Design the top and both ends of a flat, welded ultra-high-vacuum box; 400 a year. The atmosphere presses on it at 1 bar, and it is baked at 250 °C.

Datum: the middle of its outer top face. Separate side walls stand with their inner faces 47.4 mm apart and are welded along this part's edges, lapping them by 1 mm. The floor's upper face is 87.7 mm below the datum. A neck of 40 mm outside and 38 mm bore stands on top, on the centreline, 41 mm from the middle. Two lugs are welded across the ends, 18 mm down, each carrying 27 N at a lever of 7.8 mm.

The contents are 182 mm long. A steel yoke outside leaves 209 mm between its end walls.

One bent sheet gives the top and both ends, so the two upper cross corners are bends and need no vacuum weld. It is 304L, which welds cleanly and bears the bake, laser cut and folded twice.

At 2.28 mm thick, a strip spanning 47.4 mm under 0.1 N/mm² sees about 32 MPa even with its edges free to turn, and bows about 0.03 mm. The inside bend radius is 2.5 mm, just over one thickness.

The outside length is 200 mm, which leaves about 4.6 mm to the yoke at each end and 6.8 mm inside to the contents. The ends run down 87.7 mm to stand on the floor. The width equals the distance between the side walls, so they close on its cut edges.

The 38 mm hole matches the neck's bore. The neck's 1 mm wall stands on the sheet round it and can be welded from inside.

CAD program (OpenSCAD, mm):

```openscad
// Hood.

$fn = 96;

BODY_L = 200;
BODY_W = 52;
BODY_H = 90;
WALL = 2.28;
BODY_R = 2.5;
ROOM_W = BODY_W - 2 * WALL;
NECK_X = -41;
NECK_BORE = 38;
eps = 0.1;

module rounded_rectangle(length, width, r) {
    offset(r = r)
        square([length - 2 * r, width - 2 * r], center = true);
}

// Section of a bent U: the outside of its web on x = 0, its legs toward -x.
module channel(width, depth, t, r) {
    intersection() {
        translate([-depth, 0])
            difference() {
                rounded_rectangle(2 * depth, width, r + t);
                rounded_rectangle(2 * (depth - t), width - 2 * t, r);
            }
        translate([-depth, -width / 2])
            square([depth, width]);
    }
}

difference() {
    rotate([90, 0, 0])
        linear_extrude(height = ROOM_W, center = true)
            rotate(90)
                channel(BODY_L, BODY_H - WALL, WALL, BODY_R);
    translate([NECK_X, 0, -WALL - eps])
        cylinder(h = WALL + 2 * eps, d = NECK_BORE);
}
```
